Datum: centre of a press's hot face, y to the rear, heights upward from the face.

- Keeps heat from the wiring and plastic cover above the platen.
- Rests on rib tops at 22 mm. The cover's underside is at 40 mm, and 2.2 mm leads must run between.
- Sides: the cover's lining is about 190 mm from the centre.
- Two posts at (±56, 0), 15 to 16 mm thick.
- Ceramic pillars, 10 mm thick, at (±180, ±178) and (±60.6, ±35).
- Live heater terminals at (±30, 150) and (±165, 150), on 6.5 mm tubes.
- Leads go down at (0, 134) and (0, 92).
- A 16 mm limit switch at (0, 66) reaches 25 mm.
- Platen up to 250 °C.
- 10,000 a year.

The layer must stand 250 °C and fit round many obstacles, so it is glass-fibre felt, cut with all its holes on a steel-rule die.

It is 12 mm thick. From the ribs at 22 mm it reaches 34 mm and leaves 6 mm under the cover for the leads. Over the limit switch the soft felt gives way by 3 mm, so no hole lets heat out there.

The sheet is 378 mm square, just inside the lining. Its corners are notched 2 mm clear of the outer pillars. The 15 mm holes grip the two posts and hold the felt in place; those round the inner pillars are 12 mm and free.

Holes of 20 mm keep the felt off the heater terminals. Two of 15 mm pass the leads.

The model, in FreeCAD:

```python
"""Insulation. z = 0 is its underside, on the rib tops, 22 mm above the hot face."""

from math import cos, radians, sin

import FreeCAD as App
import Part
from FreeCAD import Vector

RIM_SCREWS = [(70 * cos(radians(a)), 70 * sin(radians(a))) for a in (30, 150, 210, 330)]
POSTS = [(56, 0), (-56, 0)]
CORNERS = [(a * 180, b * 178) for a in (1, -1) for b in (1, -1)]
TUBE_X = 30
TUBE_PITCH = 45
TUBE_END = 150
TUBE_ENDS = [(s * (TUBE_X + k * TUBE_PITCH), TUBE_END) for s in (1, -1) for k in (0, 3)]
WOOL, WOOL_T, WOOL_HOLE, LEAD_HOLES = 378, 12, 15, [(0, 134), (0, 92)]  # the felt grips the posts
WOOL_HOLES = [(at, WOOL_HOLE) for at in POSTS + LEAD_HOLES] + [(at, 12) for at in RIM_SCREWS] + [(at, 20) for at in TUBE_ENDS]

# glass-fibre felt
x, y = CORNERS[0][0] - 7, CORNERS[0][1] - 7
wool = (
    Part.makeBox(2 * x, WOOL, WOOL_T, Vector(-x, -WOOL / 2, 0))
    .fuse(Part.makeBox(WOOL, 2 * y, WOOL_T, Vector(-WOOL / 2, -y, 0)))
    .removeSplitter()
)


def upright_edges(shape, inner):
    """The upright edges in the notches' inner corners, or all the others."""
    edges = []
    for edge in shape.Edges:
        c = edge.CenterOfMass
        if edge.BoundBox.ZLength > WOOL_T / 2 and (abs(c.x) < x + 1 and abs(c.y) < y + 1) == inner:
            edges.append(edge)
    return edges


wool = wool.makeFillet(3, upright_edges(wool, False))
wool = wool.makeFillet(6, upright_edges(wool, True))

holes = [Part.makeCylinder(d / 2, WOOL_T, Vector(*at, 0)) for at, d in WOOL_HOLES]
wool = wool.cut(holes)

result = wool
Part.show(result)
```
